- Turning body of a six-axis robot: it stands on the base reducer and carries the shoulder, the spring balancer and two motors.
- Datum: base axis, on the reducer's mounting face. x forward, y left, z up, in mm.
- Base reducer: pilot 400, M16 screws on a 455 circle. Its motor stands 222 from the axis at the right, on a face at z = 170.
- Shoulder axis: level, at x = 312, z = 390. Reducer face at y = 10 (pilot 312, 24 M12 on 352); motor face at y = -120 (pilot 114.3, 4 M12 on 200). The motor's gear enters the reducer and must run true to it.
- Balancer: pivots at x = -280, z = 390, centred on y = 110, with 330 between the cheeks. Pull 30 kN.
- Shoulder torque: 21 kN m at peak.
- Stop pin: 300 from the axis, from 26 to 3 below the face, pushed with 80 kN.
- Arm stops: two buffers, 60 across with M10 studs, meet the arm 2 degrees past its travel (60 degrees back, 76 forward). They sit 242 from the shoulder axis, at y = -26, and are pressed with 115 kN.
- Fork pockets: one on each side, on four M16 at y = 285 and y = -285, z = 60.
- Cables rise through the middle, in a fixed pipe 110 across, and leave upward.
- Round the pipe turns the base reducer's hollow input, with a gear 366 across at z = 13 to 35. Above the gear sit its bearing, 130 x 165 x 18, and a seal on the pipe, 110 x 130 x 12.
- 600 a year, price matters.

Machined interfaces on four sides, high torque and 600 a year point to one casting. I choose ductile iron, sand cast with cores: it is stiff, and cheaper than a weldment with this many faces.

- A round table sits on the base reducer. A hollow pedestal rises from it to a drum 410 mm across, which holds the shoulder reducer on one side and the motor in a cup on the other.
- Both shoulder pilots are bored to H6 in one set-up, with the table turned between them, and gauged, so the gear runs true. Milled pilots, with 0.12 play, would not do here.
- Two screws of the base reducer's circle would lie under the motor's pinion. They are left out, and 22 remain.
- Two cheeks carry the balancer's pins in 50 mm bores, about 15 kN each.
- The right cheek has a window about 176 x 378 mm, through which the cables climb.
- The stop dog is cast on, 50 wide and 48 deep, and reaches 22 mm below the face. At 80 kN its root sees about 33 MPa in shear. The pin pushes 17.5 mm below the root, which adds about 70 MPa in bending; ductile iron bears both.

The part in CadQuery (millimetres):

```python
"""Swivel body. z = 0 lies 280 below the base reducer's mounting face. J1 is the base axis, J2 the shoulder."""

import math
import cadquery as cq


def pos(x=0, y=0, z=0):
    return cq.Location((x, y, z))


def rot(x=0, y=0, z=0):
    return cq.Location((0, 0, 0), (1, 0, 0), x) * cq.Location((0, 0, 0), (0, 1, 0), y) * cq.Location((0, 0, 0), (0, 0, 1), z)


UP, DOWN, FRONT, BACK, LEFT, RIGHT = rot(), rot(180, 0, 0), rot(0, 90, 0), rot(0, -90, 0), rot(-90, 0, 0), rot(90, 0, 0)


def ring(circle, count, start=0):
    """Places on a bolt circle."""
    return [rot(0, 0, start + 360 * k / count) * pos(circle / 2, 0) for k in range(count)]


def grid(xs, ys, at=UP):
    return [at * pos(x, y) for x in xs for y in ys]


def on(frames, places):
    """The places in each of the frames."""
    return [f * p for f in (frames if isinstance(frames, list) else [frames]) for p in places]


SHOULDER_X, SHOULDER_Z = 312, 670
TRAVEL = dict(J2=(-60, 76))
EDGE = 0.5  # lead-in chamfer
PITCH = {6: 1, 8: 1.25, 10: 1.5, 12: 1.75, 16: 2}
TAP_DRILL = {6: 5, 8: 6.8, 10: 8.5, 12: 10.2, 16: 14}
BEARINGS = {"6826": (130, 165, 18)}
J1_SEAL = (110, 130, 12)
MARK_W, MARK_LENGTH, MARK_DEPTH = 6, 20, 3  # mastering notches, one in each link of a joint: a gauge blade enters both at zero
MAIN_PILOT, MAIN_SCREW = 114.3, 12
MAIN_BOLTS = ring(200, 4, 45)
MOTOR_PILOT = 5
R1_PILOT, R1_SPIGOT, R1_SCREW = 400, 10, 16
R1_BOLTS = ring(455, 24)
R2_PILOT, R2_SPIGOT, R2_SCREW = 312, 30, 12
R2_BOLTS = ring(352, 24, 7.5)
J1_MODULE = 3
CENTRE_TEETH = 120
J1_PINION_TEETH = 28
TABLE_Z, TABLE_RIM, TABLE_TOP = 280, 330, 355
J1_STOP_R = 300
DOG_W = 50
PIPE_D = 110
J1_REDUCER = pos(0, 0, TABLE_Z) * DOWN
J1_MOTOR_Z, J1_MOTOR_ANGLE = 450, -82.5
J1_MOTOR_AT = rot(0, 0, J1_MOTOR_ANGLE) * pos(J1_MODULE * (CENTRE_TEETH + J1_PINION_TEETH) / 2, 0, J1_MOTOR_Z) * rot(0, 0, -J1_MOTOR_ANGLE)
J1_MOTOR_X = J1_MOTOR_AT.toTuple()[0][0]
J1_BOLTS = [p for p in on(J1_REDUCER, R1_BOLTS) if abs(p.toTuple()[0][0] - J1_MOTOR_X) > 50 or p.toTuple()[0][1] > 0]  # none under the pinion
GEAR_ROOM_D = 384
GEAR_ROOM_TOP = 320
DRUM_D, DRUM_FACE, DRUM_RIM, CUP_D, CUP_FACED, CUP_FLOOR = 410, 10, -165, 300, 301, -120
SHOULDER = pos(SHOULDER_X, 0, SHOULDER_Z)
J2_REDUCER = SHOULDER * pos(0, DRUM_FACE, 0) * LEFT
J2_MOTOR_AT = SHOULDER * pos(0, CUP_FLOOR, 0) * RIGHT
PIVOT_X = -280
BALANCER_Y = 110
CHEEK_IN, CHEEK_OUT, CHEEK_PAD = 165, 210, (80, 4)  # from the balancer's middle; the pad inside each cheek is machined
PIVOTS = [pos(PIVOT_X, BALANCER_Y, SHOULDER_Z) * side * pos(0, 0, CHEEK_OUT) for side in (LEFT, RIGHT)]
PIN_SHANK = 50
PIN_SCREWS = ring(66, 4, 45)
POCKET_Y = 285
POCKET_Z = 340
POCKET_PADS = (-130, 165)
POCKET_BOLT_X = [x + d for x in POCKET_PADS for d in (-22, 22)]
POCKET_BOLTS = [p for side in (LEFT, RIGHT) for p in grid(POCKET_BOLT_X, (0,), pos(0, 0, POCKET_Z) * side * pos(0, 0, POCKET_Y))]
LUG_ANGLE, LUG_W, STOP_R, STOP_LEAD, J2_BUFFER = 50, 76, 242, 2, (60, 25, 10)
J2_STOPS = [SHOULDER * rot(0, LUG_ANGLE + end + way * STOP_LEAD, 0) * pos(way * (LUG_W / 2 + J2_BUFFER[1]), -26, STOP_R) * side
            for end, way, side in zip(TRAVEL["J2"], (-1, 1), (FRONT, BACK))]
SADDLE_SCREWS = grid((-27, 27), (0,))
SWIVEL_SADDLE = pos(105, 135, TABLE_TOP + 30) * rot(0, 0, -38)  # the bundle runs along its y
HANGER_AT = pos(0, BALANCER_Y - CHEEK_IN - 3, 630) * LEFT
HANGER_SCREWS = grid((-100, -82), (0,))
COUPLING_AT = pos(-168, BALANCER_Y - CHEEK_OUT + 3, 575) * RIGHT
COUPLING_SCREWS = grid((-31, 31), (0,))
SWIVEL_POSTS = [pos(-100, BALANCER_Y - CHEEK_OUT + 3, 520) * RIGHT, pos(158, -214, 378)]


def steps(start, *sizes):
    """Points (r, z) along a stepped round, from (diameter, end) pairs."""
    points = []
    for d, end in sizes:
        points += [(d / 2, start), (d / 2, end)]
        start = end
    return points


def outline(points):
    """A sketch from corners (x, y) or (x, y, radius)."""
    sketch = cq.Sketch().face(cq.Wire.makePolygon([cq.Vector(p[0], p[1], 0) for p in points], close=True))
    for x, y, radius in (p for p in points if len(p) == 3):
        sketch = sketch.vertices(cq.NearestToPointSelector((x, y, 0))).fillet(radius).reset()
    return sketch


def rounded(w, h, radius):
    return cq.Sketch().rect(w, h).vertices().fillet(radius).reset()


def place(body, at):
    """The body at one place or several."""
    return cq.Workplane().newObject([body.val().moved(p) for p in (at if isinstance(at, list) else [at])])


def spin(points, at=UP, angle=360):
    """Revolves a half section about z, at one place or several."""
    return place(cq.Workplane("XZ").placeSketch(outline(points)).revolve(angle, (0, 0, 0), (0, 1, 0)), at)


def boss(at, d, height, draft=0):
    """A round that ends at the place, and widens by its draft toward its root."""
    return spin([(0, 0), (d / 2, 0), (d / 2 + height * math.tan(math.radians(draft)), -height), (0, -height)], at)


def pad(at, w, h, radius, height, draft=2):
    """The same with an oblong face."""
    more = height * math.tan(math.radians(draft))
    root = cq.Workplane(cq.Plane(at * pos(0, 0, -height)))
    return root.placeSketch(rounded(w + 2 * more, h + 2 * more, radius + more)).extrude(height, taper=draft)


def slab(points, thickness, edge, at=UP):
    """A cast plate with rounded edges."""
    return place(cq.Workplane().placeSketch(outline(points)).extrude(thickness).faces("|Z").edges().fillet(edge).clean(), at)


def flow(rows, at=UP):
    """A smooth body along z through rows (z, x0, x1, y0, y1, corner radius)."""
    sections = []
    for z, x0, x1, y0, y1, r in rows:
        section = cq.Wire.makePolygon([cq.Vector(x, y, z) for x, y in ((x0, y0), (x1, y0), (x1, y1), (x0, y1))], close=True)
        sections.append(section.fillet2D(r, section.Vertices()))
    return place(cq.Workplane(obj=cq.Solid.makeLoft(sections)), at)


def blend(body, tool, radius, cut=False):
    """Joins a feature to the body, or cuts it out, and fillets the seam that this makes."""
    made = body.cut(tool) if cut else body.union(tool)
    old = cq.Compound.makeCompound(body.edges().vals() + tool.edges().vals())
    seam = made.edges().filter(lambda e: cq.Vertex.makeVertex(*e.positionAt(0.4).toTuple()).distance(old) > 1e-4)
    return seam.sort(lambda e: round(e.positionAt(0.5).dot(cq.Vector(1, 2, 3)), 3)).fillet(radius).clean()


def seat(places, *bores):
    """A stepped bore from (diameter, depth) pairs, with a lead-in at its mouth."""
    points = steps(-EDGE, *[(d, -depth) for d, depth in bores])
    return spin([(0, 0), (points[0][0] + EDGE, 0), *points, (0, points[-1][1])], places)


def tap(places, size, depth, drilled=None):
    """Blind threads; the drill goes three pitches further."""
    drilled = drilled or depth + 3 * PITCH[size]
    return spin([(0, 0), *steps(0, (size, -depth), (TAP_DRILL[size], -drilled)), (0, -drilled)], places)


def flipped(places, depth=0):
    """The same holes, from the other side of a wall."""
    return [p * pos(0, 0, -depth) * DOWN for p in places]


def bearing_bores(name):
    """A bearing's seat, H7, and the relief that keeps the shoulder off its inner ring."""
    bore, outer, width = BEARINGS[name]
    return [(outer, width), (outer - round((outer - bore) / 4), width + 1)]


J1_MARK = rot(0, 0, 135)
J1_SEAL_AT = pos(0, 0, GEAR_ROOM_TOP + 19)
J1_SEATS = [(J1_REDUCER, (R1_PILOT, R1_SPIGOT + 2)),
            (pos(0, 0, GEAR_ROOM_TOP) * DOWN, *bearing_bores("6826")),
            (J1_SEAL_AT * DOWN, J1_SEAL[1:], (PIPE_D + 6, 17))]
J1_MOTOR_SEAT = (J1_MOTOR_AT, (MAIN_PILOT, MOTOR_PILOT + 2))
J2_SEAT = (J2_REDUCER, (R2_PILOT, R2_SPIGOT + 2))
J2_MOTOR_SEAT = (J2_MOTOR_AT, (MAIN_PILOT, MOTOR_PILOT + 2))
J1_NIPPLE, J2_OUTLET = pos(-150, -10, TABLE_TOP), J2_MOTOR_AT * pos(122, 0)
CHEEK_PANEL = pos(0, BALANCER_Y - CHEEK_OUT + 1, 0) * RIGHT
CHEEK_HOLES = grid((-235, -185), (768,), CHEEK_PANEL) + grid((-95, 60, 90), (768,), CHEEK_PANEL * pos(0, 0, -2))  # for the user's brackets
LEFT_PAD = pos(-165, 319, 545) * LEFT
SWIVEL_MARKS = [J1_MARK * pos(283, 0) * J1_REDUCER, J2_REDUCER * pos(DRUM_D / 2, 0)]
PEDESTAL = [(312, 96, 402, -184, 40, 56), (350, 112, 394, -160, 12, 54), (400, 124, 392, -146, -3, 52), (460, 132, 404, -140, -8, 52), (520, 140, 424, -136, -9, 50),
            (580, 150, 440, -128, -11, 46), (660, 164, 450, -116, -16, 40)]
PEDESTAL_ROOM = [(350, 150, 364, -128, -22, 30), (400, 150, 366, -122, -26, 30), (460, 156, 378, -117, -30, 30), (520, 164, 396, -113, -31, 30), (570, 172, 410, -108, -33, 30)]
LEFT_CHEEK = [(306, -140, 100, 190, 240, 22), (350, -160, 108, 216, 266, 22), (400, -188, 102, 248, 292, 19), (460, -222, 74, 274, 312, 17), (530, -256, -6, 282, 316, 15),
              (600, -294, -106, 282, 316, 15), (650, -320, -178, 282, 316, 15), (700, -322, -240, 282, 316, 15)]
CHEEK_FOOT = [(318, -258, -40, -124, -34, 40), (350, -250, -52, -110, -46, 29), (385, -246, -62, -101, -54, 21), (425, -244, -68, -96, -59, 16)]
STOOL = [(0, -134), (64, -134), (58, -100, 30), (58, -62, 34), (87, -22), (0, -22)]  # half section, below the J1 motor
RIGHT_CHEEK = [(-225, 305), (-246, 510, 220), (-366, 668, 70), (-272, 802, 60), (-20, 788, 900), (200, 812), (200, 305)]
CHEEK_WINDOW = [(-70, 366, 44), (106, 366, 30), (106, 744, 36), (-52, 744, 44)]
STOP_LUG, STOP_LUG_W = [(80, 0), (-34, 0, 12), (-30, 40, 30), (128, 96), (128, 40)], 68  # inward from the buffer, and back from it


def stop_lug(at, way):
    """It carries a J2 buffer; its back slopes down onto the drum."""
    return slab([(way * inward, -back, *edge) for inward, back, *edge in STOP_LUG], STOP_LUG_W, 9, at * pos(0, STOP_LUG_W / 2) * RIGHT)


right = BALANCER_Y - CHEEK_IN
drum_rim = SHOULDER * pos(0, DRUM_RIM, 0) * RIGHT

body = spin([(0, TABLE_Z), (283, TABLE_Z), (281, TABLE_RIM, 18), (240, TABLE_RIM + 2, 40), (205, TABLE_TOP, 40), (0, TABLE_TOP)])
body = blend(body, slab([(60, -215), (412, -192, 80), (412, 56, 80), (110, 235)], 36, 12, pos(0, 0, TABLE_Z + 5)), 10)
body = body.union(pad(pos(J1_STOP_R + 11, 0, TABLE_Z - 22) * DOWN, 48, DOG_W, 5, 32, 1))  # the dog for the J1 stop

# the shoulder's drum on its pedestal
drum = spin([(0, DRUM_RIM), (170, DRUM_RIM, 9), (180, -146, 30), (DRUM_D / 2 - 2, -108, 70), (DRUM_D / 2, DRUM_FACE), (0, DRUM_FACE)], SHOULDER * LEFT)
drum = blend(drum, flow(PEDESTAL), 10)
body = blend(body, drum, 12)
for x in (225, 260, 295, 330):
    rib = outline([(-180, 318), (-176, 330, 6), (-152, 362), (-140, 318)])
    body = body.union(cq.Workplane("YZ", origin=(x, 0, 0)).placeSketch(rib).extrude(6, both=True))

# the right cheek, with the window for the cables, and the left cheek; a low wall joins them behind
cheek = slab(RIGHT_CHEEK, 39, 15, pos(0, right - 3, 0) * RIGHT).union(flow(CHEEK_FOOT))
window = cq.Workplane("XZ", origin=(0, right + 30, 0)).placeSketch(outline(CHEEK_WINDOW)).extrude(100)
cheek = blend(cheek, window, 8, cut=True)
body = blend(body, cheek, 10)
for stop, way in zip(J2_STOPS, (1, -1)):
    body = body.union(stop_lug(stop * pos(0, -3), way))
panel = outline([(-256, 548, 10), (-332, 668, 50), (-258, 780, 36), (-134, 776, 10)])
body = body.union(cq.Workplane(cq.Plane(CHEEK_PANEL)).placeSketch(panel).extrude(-4))
left_cheek = flow(LEFT_CHEEK).union(boss(PIVOTS[0], 116, CHEEK_OUT - CHEEK_IN - CHEEK_PAD[1], 2))
body = blend(body, left_cheek, 12)
body = body.union(spin([(228, TABLE_RIM - 8), (274, TABLE_RIM - 8), (266, 392, 14), (236, 392, 14)], rot(0, 0, 100), 100))
body = body.union(pad(LEFT_PAD, 76, 76, 10, 6, 10))
body = body.union(boss(PIVOTS[1], 116, CHEEK_OUT - CHEEK_IN - CHEEK_PAD[1], 2))
body = body.union(boss(flipped(PIVOTS, CHEEK_OUT - CHEEK_IN), *CHEEK_PAD))
for x in POCKET_PADS:
    for way in (LEFT, RIGHT):
        rows = [(z, -w / 2, w / 2, -28, 28, r) for z, w, r in ((-112, 120, 26), (-70, 104, 24), (-30, 92, 20), (0, 88, 18))]
        body = body.union(flow(rows, pos(x, 0, POCKET_Z - 10) * way * pos(0, 0, POCKET_Y)))
body = body.union(pad(SWIVEL_SADDLE, 76, 40, 8, 40, 3))
body = body.union(boss(SWIVEL_POSTS[1], 24, 26, 8))

# the J1 motor's stool
body = body.union(spin(STOOL, J1_MOTOR_AT))
body = body.union(pad(J1_MOTOR_AT, 178, 178, 22, 26, 1))

# cored rooms
body = body.cut(boss(drum_rim, CUP_D + 6, CUP_FLOOR - DRUM_RIM, -4))
body = body.cut(spin([(0, 0), (R2_PILOT / 2 - 4, 0), (R2_PILOT / 2 - 4, -38), (178, -50, 8), (176, -98, 15), (53, -98),
                      (52, CUP_FLOOR - DRUM_FACE), (0, CUP_FLOOR - DRUM_FACE)], J2_REDUCER))
body = body.cut(spin([(0, TABLE_Z), (GEAR_ROOM_D / 2 + 2, TABLE_Z), (GEAR_ROOM_D / 2, GEAR_ROOM_TOP + 8, 8), (104, GEAR_ROOM_TOP + 8, 4),
                      (98, GEAR_ROOM_TOP), (54, GEAR_ROOM_TOP), (53, TABLE_TOP), (0, TABLE_TOP)]))
body = body.cut(boss(pos(0, 0, TABLE_TOP) * DOWN, PIPE_D + 12, 16, 8))  # room for the pipe's mouth
body = body.cut(boss(J1_MOTOR_AT, 100, J1_MOTOR_Z - TABLE_Z - 9, -0.5))
room = flow(PEDESTAL_ROOM).cut(boss(drum_rim, DRUM_D - 6, -DRUM_RIM))
room = room.union(cq.Workplane("XZ", origin=(275, -90, 404)).slot2D(150, 66).extrude(80))
body = body.cut(room)

for bore in (*J1_SEATS, J1_MOTOR_SEAT, J2_SEAT, J2_MOTOR_SEAT):
    body = body.cut(seat(*bore))
body = (
    body.cut(seat(PIVOTS, (PIN_SHANK, CHEEK_OUT - CHEEK_IN)))
    .cut(boss(J2_MOTOR_AT * pos(0, 0, 14), CUP_FACED, 14))
    .cut(tap(J1_BOLTS, R1_SCREW, 28))
    .cut(tap(on(J2_REDUCER, R2_BOLTS), R2_SCREW, 26))
    .cut(tap(on([J1_MOTOR_AT, J2_MOTOR_AT], MAIN_BOLTS), MAIN_SCREW, 23))
    .cut(tap(on(PIVOTS, PIN_SCREWS), 8, 16))
    .cut(tap(POCKET_BOLTS, 16, 28))
    .cut(tap(J2_STOPS, J2_BUFFER[2], 15))
    .cut(tap(CHEEK_HOLES, 10, 16))
    .cut(tap(grid((-24, 24), (-24, 24), LEFT_PAD), 8, 14))
    .cut(tap(on(SWIVEL_SADDLE, SADDLE_SCREWS) + on(HANGER_AT, HANGER_SCREWS) + SWIVEL_POSTS, 6, 13))
    .cut(tap(on(COUPLING_AT, COUPLING_SCREWS), 6, 15))
    .cut(tap(J1_NIPPLE, 6, 8, 30))
    .cut(tap(J2_OUTLET, 12, 19, 34))
)
for mark in SWIVEL_MARKS:
    body = body.cut(cq.Workplane(cq.Plane(mark)).slot2D(MARK_LENGTH, MARK_W).extrude(-MARK_DEPTH))

result = body
```
